A vertical ram floats on air, and a toothed belt beside it moves it. I need the link between the two. It must pass the belt's force up and down, yet give way front to back, so that a belt running slightly out of line doesn't push the ram off its air film.

Datum: centre of the belt clamp, seen from the front. The clamp is 16 mm high and 23 mm wide, with M3 screws 8 mm to either side of centre. The ram's cap has a flat edge 12 mm high in the same plane, its middle 88 mm higher, with M3 threads 41.5 and 57.5 mm to one side. The tower that guides the ram stands still on that side: with the ram at its lowest, the tower's wall is 17.5 mm from the datum and its top 79 mm above it.

The drive's peak is 65 N, and it pushes upward on the link from below. One per machine, 60 a year.

A flat leaf is stiff in its own plane and soft across it, which is what the link must do. But the belt pushes from below, so this leaf is a strut and buckling sets its thickness.

The upright is 25 mm wide. Held at the cap and free at the belt, 1.5 mm of steel buckles at π² × 190,000 × 7.0 / (4 × 88²) = 425 N. At 0.8 mm that falls to about 65 N, which leaves nothing over the drive's peak. The side arm twists and lowers the real figure; I estimate 3.6 times the peak, to be tested.

The arm is 12 mm high, like the cap's edge. At the lowest it stays 3 mm above the tower, and the upright runs 5 mm beside it. In its plane it sees about 65 × 41.5 / 35 mm³ = 77 MPa at the nearer cap screw.

It is laser-cut from hard 301 strip, which is springy as bought and needs no heat treatment. The holes are 3.4 mm.

The part in CadQuery (millimetres):

```python
"""Ram leaf. The origin is the clamp's centre, on the leaf's back face; x points up, y to the side of the cap's screws, z to the front."""

import cadquery as cq

RAM_END = -199  # the ram's lower end below the beam centre
RAM_L = 467
Z_BELT_X, Z_CLAMP_Z = 65.5, 186
LEAF_W = 26
LEAF_SCREW = 8
RAM_LEAF_T = 1.5  # the ram's leaf is a long strut, which the belt pushes up from below
CLAMP_L = 16
CLAMP_W = 23
CAP_T = 12
CAP_LEAF_X = 16
CLEAR = {3: 3.4, 4: 4.5, 5: 5.5, 6: 6.6, 8: 9}


def about(size, middle=0):
    return middle - size / 2, middle + size / 2


CAP_IN_LEAF = (RAM_END + RAM_L + CAP_T / 2 - Z_CLAMP_Z, Z_BELT_X - CAP_LEAF_X)
Z_LEAF_SCREWS = [(CAP_IN_LEAF[0], CAP_IN_LEAF[1] + s * LEAF_SCREW) for s in (-1, 1)]
Z_CLAMP_SCREWS = [(0, s * LEAF_SCREW) for s in (-1, 1)]


def make_ram_leaf():
    (low, top), far, edge = about(CAP_T, CAP_IN_LEAF[0]), CAP_IN_LEAF[1] + LEAF_W / 2, CLAMP_W / 2 + 1
    # corners (x, y, radius)
    corners = [
        (-CLAMP_L / 2, -edge, 3),
        (top - CAP_T, -edge, 10),
        (top, edge, 10),
        (top, far, 3),
        (low, far, 3),
        (low, edge, 3),
        (-CLAMP_L / 2, edge, 3),
    ]
    leaf = cq.Workplane("XY").polyline([c[:2] for c in corners]).close().extrude(RAM_LEAF_T)
    for x, y, radius in corners:
        leaf = leaf.edges(cq.selectors.NearestToPointSelector((x, y, RAM_LEAF_T / 2))).fillet(radius)
    return (
        leaf.faces(">Z")
        .workplane(origin=(0, 0, 0))
        .pushPoints(Z_LEAF_SCREWS + Z_CLAMP_SCREWS)
        .hole(CLEAR[3])
    )


result = make_ram_leaf()
```
